One M8 cap screw in the end of an axle holds a robot's wheel hub on, and this piece spreads its 16 kN over the hub. The hub is aluminium, with a 20 mm bore that opens to 21 mm at its flat end face, where a keyway 6 mm wide and 2.8 mm deep also ends; the axle stops 1.5 mm inside that face, and the screw's head is 13 mm across. The wheel has a 50 mm centre hole and must come off over this piece while the hub stays on. It sits in the open, in mud and water. Production takes 160 a year.

An ordinary M8 washer is 16 mm across and would drop into the hub's bore. This one is 30 mm, so it bears on the hub between 21 and 29 mm. Less the keyway, that is 300 mm² and about 53 MPa, which aluminium can stand, and the wheel's 50 mm hole passes over it easily.

Between screw head and hub it works as a bent ring. The load steps outward by 6.75 mm, so the ring moment is 16 kN × 6.75 mm / 2π = 17.2 Nm. At 8 mm thick the section gives 112 mm³ and a mean 153 MPa, with more at the bore's edge. At 5 mm the mean would be 390 MPa and it would dish, and the screw would lose its tension.

It is turned from 303 stainless bar and passivated, because plating would be scratched off at the screw. The bore is 9 mm, and the outer rim has a 1 mm chamfer.

CAD program (FreeCAD, mm):

```python
"""Hub washer."""

import FreeCAD as App
import Part
from FreeCAD import Vector

WASHER_D = 30
WASHER_T = 8
CLEAR = {3: 3.4, 4: 4.5, 5: 5.5, 6: 6.6, 8: 9, 10: 11}
LEAD_IN = 0.5


def chamfered(section):
    """A turned section's corners (diameter, z, chamfer) as plain points (diameter, z)."""
    points = []
    for k, (d, z, *edge) in enumerate(section):
        if not edge:
            points.append((d, z))
            continue
        for other in (section[k - 1], section[(k + 1) % len(section)]):
            way = Vector((other[0] - d) / 2, 0, other[1] - z).normalize() * edge[0]
            points.append((round(d + 2 * way.x, 4), round(z + way.z, 4)))
    return points


def turned(section):
    points = [Vector(d / 2, 0, z) for d, z in chamfered(section)]
    profile = Part.Face(Part.makePolygon(points + points[:1]))
    return profile.revolve(Vector(0, 0, 0), Vector(0, 0, 1), 360)


def hub_washer_section():
    return [(CLEAR[8], 0), (WASHER_D, 0, LEAD_IN), (WASHER_D, WASHER_T, 1), (CLEAR[8], WASHER_T, LEAD_IN)]


result = turned(hub_washer_section())
Part.show(result)
```
